Two batteries stand side by side in a mower's electrical box. On steep banks they must not slide forwards or back, so one of these parts stands at each end. Datum: the middle of the pair, on the floor; x forward.

- The pair is 181 mm long, 154 wide and 167 high, and weighs 12 kg.
- A foam pad, 40 mm high and 148 wide, is squeezed to 7 mm between battery and part.
- The box's front wall is at x = 123. Behind, cable gland nuts start 88 mm to each side.
- The floor is 1.5 mm sheet steel and must stay free of holes here.
- Shocks of 3 g push with 350 N.
- 400 a year.

It is a plain angle of 2 mm DC01, laser-cut, folded once and welded to the floor, so no bolt pierces the box.

The upright leg faces the battery 97.5 mm from the middle and is 44 mm high, enough for the whole pad. The foot, 20 mm wide, points away from the battery. The weld is easy to reach there and the pad meets a flat face. At the front the foot ends 6 mm short of the wall.

At 150 mm it backs nearly the full width of both batteries, and at the rear it passes between the gland nuts with 13 mm on each side. A shock of 350 N, 24 mm above the floor, bends the leg with 8.4 N m. The modulus is 150 × 2² / 6 = 100 mm³, so the stress is 84 MPa, below the 140 MPa at which the softest DC01 yields.

CAD program (OpenSCAD, mm):

```openscad
// Battery stop. The origin is the middle of its face towards the battery, on the floor; x runs along the fold, y away from the battery.

$fn = 96;

length = 150;
foot = 20;
high = 44;
t = 2;

eps = 0.01;

// A rectangle from the origin, with the radius r at the origin's corner.
module rounded_corner(size, r) {
    hull() {
        translate([r, r]) circle(r);
        translate([r, 0]) square([size.x - r, size.y]);
        translate([0, r]) square([size.x, size.y - r]);
    }
}

// The section of a sheet with an upright and a foot, bent with the inner radius r.
module folded(t, r, foot, high) {
    difference() {
        rounded_corner([foot, high], r + t);
        translate([t, t]) rounded_corner([foot - t + eps, high - t + eps], r);
    }
}

rotate([90, 0, 90])
    linear_extrude(length, center = true)
        folded(t, t, foot, high);
```
